The landing skids of a crop-spraying drone are open aluminium tubes, 19.05 mm outside, lying level with their axis 14 mm above the ground. Each end needs closing against mud and spray, and its sawn edge covered. A foam sleeve that bears on the ground begins 50 mm in from the tube's end; this piece must not take over its job. It is fitted by hand, must stay on when the skid drags through crop, and meets rain, sun and farm chemicals. Four go on each aircraft, 40,000 a year.

A plug inside the tube would leave the edge bare, so I make a cap that goes over it. EPDM stands weather and water-based sprays, and stretches enough to hold without glue: the bore is 18.65 mm, 0.4 mm under the tube, a stretch of about 2%.

The cap grips 49 mm of tube, which covers the bare end to within 1 mm of the foam sleeve and leaves crop little to catch on. Outside it is 22 mm across, so it hangs 3 mm clear of level ground and the foam takes the landing. The wall is about 1.7 mm and the closed end 2.5 mm, with a rounded outer edge. A 0.5 mm lead-in at the mouth starts it on the tube. It is pressed round a core pin in a mould parted along its axis.

The model, in CadQuery:

```python
"""Foot. A thin cap that shuts the skid's end; the foam sleeves bear on the ground."""

import cadquery as cq

LEAD_IN = 0.5
LEG_D = 19.05
FOOT_D = 22
FOOT_L = 51.5
FOOT_IN = 49

r, bore = FOOT_D / 2, LEG_D / 2 - 0.2

result = (
    cq.Workplane("XY")
    .circle(r)
    .extrude(FOOT_L)
    .faces(">Z")
    .edges()
    .fillet(1.5)
    .cut(cq.Workplane("XY").circle(bore).extrude(FOOT_IN))
    .faces("<Z")
    .edges(cq.selectors.RadiusNthSelector(0))
    .chamfer(LEAD_IN)
)
```
